Each side board of a carrier's bed has a welded tube frame, 1,116 mm long and 326 mm high, of 25 mm square tube with one upright in the middle. This piece closes it toward the load. On a cross slope the cargo may lean on it with 1.7 kN, spread out. The tailboard shuts between the two side boards, with 4 mm between its end and the side board's tubes, and the piece lies in that gap. One person drops and lifts the board by hand, in any weather. There are two boards to a carrier, so 600 a year.

I put a flat steel sheet on the load's side of the tubes, so that cargo presses it against the frame and not off its welds. DC01 cold-rolled sheet is smooth under paint, and the laser cuts the outline in one pass.

The middle upright leaves bays 276 mm high. Spread over the sheet, 1.7 kN is 4.9 kPa, and at 1.2 mm thick the edge of a bay sees about 130 MPa. At 1 mm it would be about 184, more than I want to count on in this steel. The sheet weighs 3.3 kg, which keeps the board easy to lift, and it leaves 2.8 mm to the tailboard.

It measures 1,104 × 314 mm, so its edge lies 6 mm inside the frame's outline all round. That leaves a ledge of tube for the stitch welds and 19 mm of overlap. The corners have a 4 mm radius, so they don't catch hands or sacks.

CAD program (build123d, mm):

```python
"""Side panel."""

from build123d import *

HOOP_TUBE = (45, 30, 1.5, 3)
BED_L = 1150
PANEL_T = 1.2
PANEL_LAP = 12
HEAD_D = HOOP_TUBE[1]
BOARD_H = 326
BOARD_GAP = 4
SIDE_L = BED_L - HEAD_D - BOARD_GAP
size = (SIDE_L - PANEL_LAP, BOARD_H - PANEL_LAP)
thickness = PANEL_T
corner = 4
holes = ()
hole_d = 0

with BuildPart() as flat:
    with BuildSketch():
        RectangleRounded(*size, corner)
        if holes:
            with Locations(*holes):
                Circle(hole_d / 2, mode=Mode.SUBTRACT)
    extrude(amount=thickness)

result = flat.part
```
